- A coloured trim ring that holds the plastic cover on a mower's drive wheel.
- Datum: outer face of the wheel's web; distances run outward along the axle.
- The web is 2.5 mm thick. It has five slots, equally spaced, 10.6 mm wide and from 84.8 to 87.2 mm in radius, open behind.
- The cover's flange ends at 6 mm and must be held down. Inside it the cover rises as a cylinder of 84.7 mm radius. It has notches in line with the slots.
- The tyre's edge surrounds the ring at a radius of 88.5 mm.
- Pushed on by hand, without tools; must stay on when the wheel scrapes a kerb.
- Outdoors for years; 60,000 a year.

Five slots in a thin web call for snap hooks, moulded in one piece with the ring. ASA holds its colour outdoors and is tough enough to bend once or twice.

The ring fills the groove between cover and tyre: 85 to 88.2 mm in radius and 4.2 mm high, with its underside on the flange at 6 mm. Its outer top edge is rounded, so that a kerb slides off.

Each hook is up to 10 mm wide and about 1.4 mm thick. It runs 8.6 mm down to a barb that catches behind the web with 0.1 mm of play. The barb must spring 0.5 mm past the slot's edge, a strain of 1.5 x 1.4 x 0.5 / 8.6² = 1.4%, which ASA takes for a single fitting. Its catching face is square, so a pull can't cam it out; it has to be pushed back from behind. The barbs point inward, and the mould forms them from inside the ring.

The model, in build123d:

```python
"""Cover ring.

z runs outward along the axle from the mower's middle; the outer face of the wheel's web lies at z = 178.
"""

import math
from functools import cache
from build123d import *

THIN = 2.5
DRAFT = math.tan(math.radians(1))
WHEEL_FACE = 188
WHEEL_WEB_S = 178
RING_R, RING_S, CATCH_S, HOOKS, HOOK_W = (85, 88.2), 184, WHEEL_WEB_S - THIN - 0.1, 5, 10


def oblong(x0, x1, y0, y1, r=0):
    return [(x0, y0, r), (x1, y0, r), (x1, y1, r), (x0, y1, r)]


def outline(corners, grow=0, z=0):
    """A polygon of corners (x, y, radius) at height z, grown all round."""
    points = [Vector(c[0], c[1], z) for c in corners]
    count = len(points)
    hand = math.copysign(1, sum(points[k - 1].cross(points[k]).Z for k in range(count)))
    rounds = []
    for k, corner in enumerate(corners):
        a, b = (points[k] - points[k - 1]).normalized(), (points[(k + 1) % count] - points[k]).normalized()
        turn = math.atan2(a.cross(b).Z, a.dot(b))
        tip = points[k] + Vector(a.Y + b.Y, -a.X - b.X) * (hand * grow / (1 + a.dot(b)))
        radius = max(corner[2] + grow * math.copysign(1, turn * hand), 0.3) if corner[2:] and corner[2] else 0
        leg = radius * math.tan(abs(turn) / 2)
        rounds.append((tip - a * leg, a, tip + b * leg, radius))
    edges = []
    for k, (start, way, end, radius) in enumerate(rounds):
        if radius:
            edges.append(Edge.make_tangent_arc(start, way, end))
        edges.append(Edge.make_line(end, rounds[(k + 1) % count][0]))
    return Wire(edges)


def prism(corners, *levels):
    """An outline drawn through levels (z, grown by): draft, chamfers and steps."""
    return Solid.make_loft([outline(corners, grow, z) for z, grow in levels], ruled=True)


def tapered(corners, z0, z1, grow=0, draft=DRAFT):
    """An outline that has its size at z0 and narrows toward z1."""
    return prism(corners, (z0, grow), (z1, grow - abs(z1 - z0) * draft))


def turned(profile, at=(0, 0)):
    """A profile (radius, z[, corner radius]) turned about an upright axis."""
    return Pos(at[0], at[1]) * Solid.revolve(Plane.XZ * Face(outline(profile)), 360, Axis.Z)


def rounded(x0, x1, half, r):
    return oblong(x0, x1, -half, half, r)


def sector(profile, width, r):
    """A length of a turned profile, centred on +x."""
    angle = math.degrees(width / r)
    return Rot(Z=-angle / 2) * Solid.revolve(Plane.XZ * Face(outline(profile)), angle, Axis.Z)


@cache
def make_cover_ring():
    (inner, outer), catch = RING_R, CATCH_S
    with BuildPart() as ring:
        add(turned([(inner, RING_S), (outer, RING_S), (outer - 0.1, WHEEL_FACE + 0.2, 1), (inner + 0.2, WHEEL_FACE + 0.2, 1)]))
        with PolarLocations(0, HOOKS):
            hook = [(inner + 0.5, RING_S + 0.5), (inner, RING_S), (inner - 0.1, catch), (inner - 0.7, catch), (inner - 0.7, catch - 0.5), (inner + 0.5, catch - 3), (inner + 1.2, catch - 3), (inner + 1.4, RING_S + 0.5)]
            add(sector(hook, HOOK_W + 2, inner) & tapered(rounded(inner - 3, outer, HOOK_W / 2, 0), RING_S + 1, catch - 4))
    return ring.part


result = make_cover_ring()
```
